To steer, a tugger must know the angle of its swivelling drive unit, and this ring passes that angle to a sensor. It turns with the unit through ±90 degrees and meshes with a 54-tooth acetal gear, module 1 and 5 mm wide, whose axis is 75 mm away. Taking the swivel block's top as zero, the gear lies from 1 to 6 mm up. The ring sits on that block round a 54.96 mm spigot, and the slewing bearing's inner ring, 55 to 84 mm in diameter, rests on it at 7 mm. The bearing's outer ring stands still beside that, from 84.2 to 120 mm in diameter, with its underside also at 7 mm. Eight M5 screws on a 65 mm circle pass through, and the joint passes up to 800 N of wheel load and 46 N m of tipping. Dry halls; 150 a year.

A centre distance of 75 mm at module 1 leaves 2 × 75 − 54 = 96 teeth. The sensor takes almost no torque, so 6061 is strong enough for the teeth; it is turned, drilled, hobbed and anodised.

The ring is also a spacer in the load path. The teeth are 6 mm wide, which covers the gear's 5 mm. At 98 mm across their tips they reach under the bearing's fixed outer ring. A 1 mm step, 80 mm in diameter, therefore lifts the bearing's inner ring off them and keeps the teeth 1 mm below the fixed part.

The 55 mm bore centres the teeth on the spigot, and eight 5.5 mm holes let the screws clamp block, ring and bearing together. On the step's 2,460 mm² the wheel load is only 0.3 MPa, and the tipping adds about 1.3 MPa. The teeth are thinned by 0.1 mm for running clearance.

The model, in FreeCAD:

```python
"""Toothed ring."""

import math
import FreeCAD as App
import Part
from FreeCAD import Vector


def sin(degrees):
    return math.sin(math.radians(degrees))


def cos(degrees):
    return math.cos(math.radians(degrees))


def polar(radius, angle, z=0):
    return Vector(radius * cos(angle), radius * sin(angle), z)


def ring_of(count, radius, start=0):
    return [polar(radius, start + k * 360 / count) for k in range(count)]


CLEAR = {2.5: 2.9, 3: 3.4, 4: 4.5, 5: 5.5, 6: 6.6, 8: 9}  # clearance holes, ISO 273 medium
SLEW_BORE = 55
SLEW_SPLIT = 84
SLEW_INNER = ring_of(8, 32.5, 22.5)
RING_TEETH = 96
RING_FACE = 6


def spur_teeth(module, count, face, backlash):
    """Involute teeth, 20 degrees; the first stands on +x."""
    pitch = module * count / 2
    base, root, tip = pitch * cos(20), pitch - 1.25 * module, pitch + module
    involute = lambda r: math.degrees(math.sqrt(max((r / base) ** 2 - 1, 0)) - math.acos(min(base / r, 1)))
    half = lambda r: math.degrees((math.pi * module / 2 - backlash) / (2 * pitch)) + involute(pitch) - involute(r)
    start = pitch - 0.75 * module
    foot = half(start) + math.degrees(0.16 * module / root)
    edges = []
    for k in range(count):
        mid = k * 360 / count
        edges += [
            Part.LineSegment(polar(root, mid - foot), polar(start, mid - half(start))).toShape(),
            Part.Arc(*[polar(r, mid - half(r)) for r in (start, pitch, tip)]).toShape(),
            Part.Arc(*[polar(tip, mid + s * half(tip)) for s in (-1, 0, 1)]).toShape(),
            Part.Arc(*[polar(r, mid + half(r)) for r in (tip, pitch, start)]).toShape(),
            Part.LineSegment(polar(start, mid + half(start)), polar(root, mid + foot)).toShape(),
            Part.Arc(*[polar(root, mid + a) for a in (foot, 180 / count, 360 / count - foot)]).toShape(),
        ]
    return Part.Face(Part.Wire(edges)).extrude(Vector(0, 0, face))


part = spur_teeth(1, RING_TEETH, RING_FACE, 0.1)
part = part.fuse(Part.makeCylinder((SLEW_SPLIT - 4) / 2, 1, Vector(0, 0, RING_FACE))).removeSplitter()
part = part.cut(Part.makeCylinder(SLEW_BORE / 2, RING_FACE + 1))
part = part.cut([Part.makeCylinder(CLEAR[5] / 2, RING_FACE + 1, spot) for spot in SLEW_INNER])

result = part
Part.show(result)
```
